This part seals a robot's suction gripper to smooth, slightly oily panels and must hold 92 N at -0.9 bar and 75 N at -0.6 bar, take up 5 mm of height and 5° of slant, and stay within a 65 mm circle when flat. With heights from its free sealing edge, it fits by hand over a metal spigot that tapers from 21 mm across at 17.5 mm to 15.5 mm at 10.8 mm, runs straight to 9.3 mm and ends in an 18.5 mm flange down to 8 mm; air leaves through the spigot, which must not touch the work even under a 100 N press. A stiff ring, 28 mm outside, surrounds it from 9.8 mm (25 mm bore) to 13.8 mm (23 mm bore), a flat metal body rests on it at 17.5 mm, the dry joint must survive a 140 N pull, and 20,000 are needed a year.

75 N at 0.06 MPa needs a circle 39.9 mm across, so the vacuum must reach that far even with the bell flat. Twelve sunk channels carry it to 45 mm; a smooth roof would seal round the middle. Channels that end at 41 mm would give only 64 to 73 N by my estimate, which is 2 to 11 N short; at 45 mm the low end rises to 64 × (45 / 41)² = 77 N, which is enough. Beyond the channels a plain lip, thinning from 1.1 to about 0.6 mm, runs out to 56.5 mm; flat, it spans about 59 mm of the 65 mm allowed.

The roof stands 6 mm above the lip, which gives the stroke and keeps rubber 2 mm below the spigot. The neck is a funnel, 20.3 mm at the mouth and 14.8 mm at its narrow end, so only the last 5.3 mm stretches over the flange. The narrow end grips the 15.5 mm spigot and seals.

Nitrile rubber stands the oil. It is compression moulded: a core forms the underside and channels, a plug the funnel, and a split plate the ring's groove. Corners of 1 mm at the pocket and the groove's foot ease stress.

The model, in FreeCAD:

```python
"""Cup. Lip, bell and neck in one moulding, as it leaves the mould; the origin is the middle of the lip."""

import FreeCAD as App
import Part
from FreeCAD import Vector
from math import sin, tan

CUP_H = 17.5
LIP_D, LIP_EDGE, LIP_R = 56.5, 0.6, 0.3
STEP_FOOT_D, STEP_FOOT_Z = 47.6, 3.3  # where the thin lip leaves the bell
STEP_TOP_D, STEP_TOP_Z = 46.6, 4.8
STEP_R = 0.3  # blend at the step's foot
BEND_D, BEND_Z, BEND_R = 34, 8.1, 2  # hollow bend between the slope and the shoulder
SHOULDER_D = 32.5
COLLAR_D, COLLAR_TOP_D, COLLAR_H, COLLAR_R = 27.8, 27.5, 3.7, 0.2
LIP_LAND = 0.25  # sealing edge
KNEE_D, KNEE_Z, KNEE_R = 45, 2.7, 6  # underside, where the lip runs into the bell
ROOF_D, ROOF_Z, ROOF_R = 31, 6, 3  # the roof's cleats end the stroke on the work
CHANNELS, CHANNEL_W, CHANNEL_DEPTH, CHANNEL_R = 12, 2, 1, 0.5
CHANNEL_END_DEPTH = 0.7  # at the knee, where the wall is thinner; the lip beyond stays smooth
NECK_GRIP = 0.7  # the neck's funnel is moulded this much under the spigot at both ends; its narrow end is the sealing lip
NECK_ROOM = 0.3  # between ledge and flange, so that the ledge springs in before the body meets the collar
NECK_R = 0.5  # the neck's mouth and the pocket's rim
POCKET_R = 1  # corner between the ledge and the flange's pocket
RING_H = 4
RING_R = 0.5
RING_BORE, RING_FOOT_BORE, RING_FOOT_R = 23, 25, 1
SPIGOT_TOP_D = 21
SPIGOT_D = 15.5
SPIGOT_L = 8.2
FLANGE_D = 18.5
SHOULDER_Z = CUP_H - COLLAR_H - RING_H
LEDGE_Z = CUP_H - SPIGOT_L + NECK_ROOM
NECK_BORE, NECK_MOUTH = SPIGOT_D - NECK_GRIP, SPIGOT_TOP_D - NECK_GRIP


def profile(corners):
    """A face in the XZ plane from its corners, each a (radius, height) and the rounding there."""
    points = [Vector(r, 0, z) for (r, z), rounding in corners]
    bends = []
    for i, (spot, rounding) in enumerate(corners):
        point = points[i]
        if not rounding:
            bends.append([point])
            continue
        back = (points[i - 1] - point).normalize()
        ahead = (points[(i + 1) % len(points)] - point).normalize()
        half = back.getAngle(ahead) / 2
        reach = rounding / tan(half)
        middle = (back + ahead).normalize() * (rounding / sin(half) - rounding)
        bends.append([point + back * reach, point + middle, point + ahead * reach])
    edges = []
    for i, bend_points in enumerate(bends):
        edges.append(Part.LineSegment(bends[i - 1][-1], bend_points[0]).toShape())
        if len(bend_points) == 3:
            edges.append(Part.Arc(*bend_points).toShape())
    return Part.Face(Part.Wire(edges))


step_foot, step_top = (STEP_FOOT_D / 2, STEP_FOOT_Z), (STEP_TOP_D / 2, STEP_TOP_Z)
bend, knee, roof = (BEND_D / 2, BEND_Z), (KNEE_D / 2, KNEE_Z), (ROOF_D / 2, ROOF_Z)
lip_top, collar_top, mouth = (LIP_D / 2, LIP_EDGE), (COLLAR_TOP_D / 2, CUP_H), (NECK_MOUTH / 2, CUP_H)
groove_foot, groove_top = (RING_FOOT_BORE / 2, SHOULDER_Z), (RING_BORE / 2, SHOULDER_Z + RING_H)
pocket_top, pocket_rim = (FLANGE_D / 2, LEDGE_Z), (FLANGE_D / 2, ROOF_Z)
channel_bend, channel_end = (ROOF_D / 2, ROOF_Z + CHANNEL_DEPTH), (KNEE_D / 2, KNEE_Z + CHANNEL_END_DEPTH)
# one channel: along the roof and down the bell's wall, with round corners
side = profile([
    ((0, 0), 0),
    ((KNEE_D / 2, 0), 0),
    (channel_end, 0),
    (channel_bend, ROOF_R),
    ((0, ROOF_Z + CHANNEL_DEPTH), 0),
])
channel = side.translated(Vector(0, -CHANNEL_W / 2, 0)).extrude(Vector(0, CHANNEL_W, 0))
# the long edges on both sides and the cross edge at the knee
rims = [
    e for e in channel.Edges
    if e.CenterOfMass.x > CHANNEL_R and e.CenterOfMass.z > CHANNEL_R
    and (abs(e.CenterOfMass.y) > CHANNEL_W / 4 or e.CenterOfMass.x > KNEE_D / 2 - 0.01)
]
channel = channel.makeFillet(CHANNEL_R, rims)

section = profile([
    # outside: lip, step, slope, shoulder, ring groove, collar
    ((LIP_D / 2, 0), 0),
    (lip_top, LIP_R),
    (step_foot, STEP_R),
    (step_top, 0),
    (bend, BEND_R),
    ((SHOULDER_D / 2, SHOULDER_Z), 0),
    (groove_foot, RING_FOOT_R),
    (groove_top, RING_R),
    ((COLLAR_D / 2, CUP_H - COLLAR_H), 0),
    (collar_top, COLLAR_R),
    # inside: funnel, ledge for the flange, pocket, roof, bell, sealing band
    (mouth, NECK_R),
    ((NECK_BORE / 2, LEDGE_Z), 0),
    (pocket_top, POCKET_R),
    (pocket_rim, NECK_R),
    (roof, ROOF_R),
    (knee, KNEE_R),
    ((LIP_D / 2 - LIP_LAND, 0), 0),
])
cup = section.revolve(Vector(0, 0, 0), Vector(0, 0, 1), 360)
# channels between the cleats
for i in range(CHANNELS):
    cup = cup.cut(channel.rotated(Vector(0, 0, 0), Vector(0, 0, 1), i * 360 / CHANNELS))

result = cup
Part.show(result)
```
